Between the two struts of a helicopter's leg hangs a video antenna with a 62 mm metal disc as its ground plane. With the disc's centre and upper face as datum, the struts, both 4.5 mm tubes, cross that face 23.8 mm toward the mast and 15.3 mm away from it. Going up, the first leans 25 degrees toward the mast and the second 4.5 degrees away. The antenna's M5 thread stands 6.5 mm above the face at the centre and takes a nut 8 mm across flats and 2.5 mm high. Antenna and disc weigh about 6 g and see 20 g in a hard landing. Forty are made a year.

The load is small: 0.006 x 9.81 x 20 = 1.2 N. The skewed sockets decide the process, and sintered PA12 forms them without tooling at 40 a year.

A flat bar, 2 mm thick and 11 mm wide, spans the struts and lies on the disc. Bar and nut take 4.5 mm of the thread, so 2 mm stands free. The antenna passes a 5.2 mm hole and clamps disc and bar together.

At each end a 7.8 mm sleeve rises 7 mm along its strut's own lean, with a 4.7 mm bore for epoxy. The struts spread as they rise, so the holder fits at one height only and needs no measuring. For the same reason it can't slide down both at once: it goes onto one strut first, and the other is then pushed through.

CAD program (build123d, mm):

```python
"""Antenna holder."""

from build123d import *

ARM_Z = 272
REACH = 365  # mast to the top of the outer strut's line
SLIP = 0.2  # play of a sintered socket on what it takes
LEAD_IN = 0.3
KNEE_X = 224
STRUT_D = 4.5
STRUT_BOSS_D = 7.8
INNER_LEAN, INNER_L = 25, 263
OUTER_LEAN, OUTER_L = 4.5, 239
DISC_X = 335
DISC_Z = 85
WHIP_D = 5
HOLDER_T, HOLDER_W, HOLDER_SLEEVE = 2, 11, 7
FOOTED = (Align.CENTER, Align.CENTER, Align.MIN)
Z = Vector(0, 0, 1)


def peg(at, along, d, length, mode=Mode.ADD):
    with Locations(Plane(at, z_dir=along)):
        Cylinder(d / 2, length, align=FOOTED, mode=mode)


def bore(at, along, d, depth):
    peg(at, along, d, depth, Mode.SUBTRACT)


def mouth(at, along, d, size=LEAD_IN):
    """The lead-in chamfer of a hole that starts at this place."""
    with Locations(Plane(at, z_dir=along)):
        Cone(d / 2 + size, d / 2, size, align=FOOTED, mode=Mode.SUBTRACT)


def socket_for(at, along, d, depth):
    """A sintered socket for a tube or rod of diameter d, with its lead-in."""
    bore(at, along, d + SLIP, depth)
    mouth(at, along, d + SLIP)


INNER_WAY, OUTER_WAY = (-Z).rotate(Axis.Y, -INNER_LEAN), (-Z).rotate(Axis.Y, OUTER_LEAN)
STRUTS = ((Vector(KNEE_X, 0, ARM_Z), INNER_WAY, INNER_L), (Vector(REACH, 0, ARM_Z), OUTER_WAY, OUTER_L))  # top, way, length


def strut_at(strut, z):
    top, along, _ = strut
    return top + along * ((z - top.Z) / along.Z)


DISC_HOLES = [strut_at(strut, DISC_Z).X - DISC_X for strut in STRUTS]

seats = [(strut_at(strut, DISC_Z) - Vector(DISC_X, 0, DISC_Z), -strut[1]) for strut in STRUTS]
with BuildPart() as part:
    with BuildSketch():
        with Locations((sum(DISC_HOLES) / 2, 0)):
            SlotCenterToCenter(DISC_HOLES[1] - DISC_HOLES[0], HOLDER_W)
    extrude(amount=HOLDER_T)
    for at, up in seats:
        peg(at - up * 2, up, STRUT_BOSS_D, HOLDER_SLEEVE + 2)
    split(bisect_by=Plane.XY)
    for at, up in seats:
        socket_for(at + up * HOLDER_SLEEVE, -up, STRUT_D, 2 * HOLDER_SLEEVE)
    Hole((WHIP_D + SLIP) / 2)

result = part.part
```
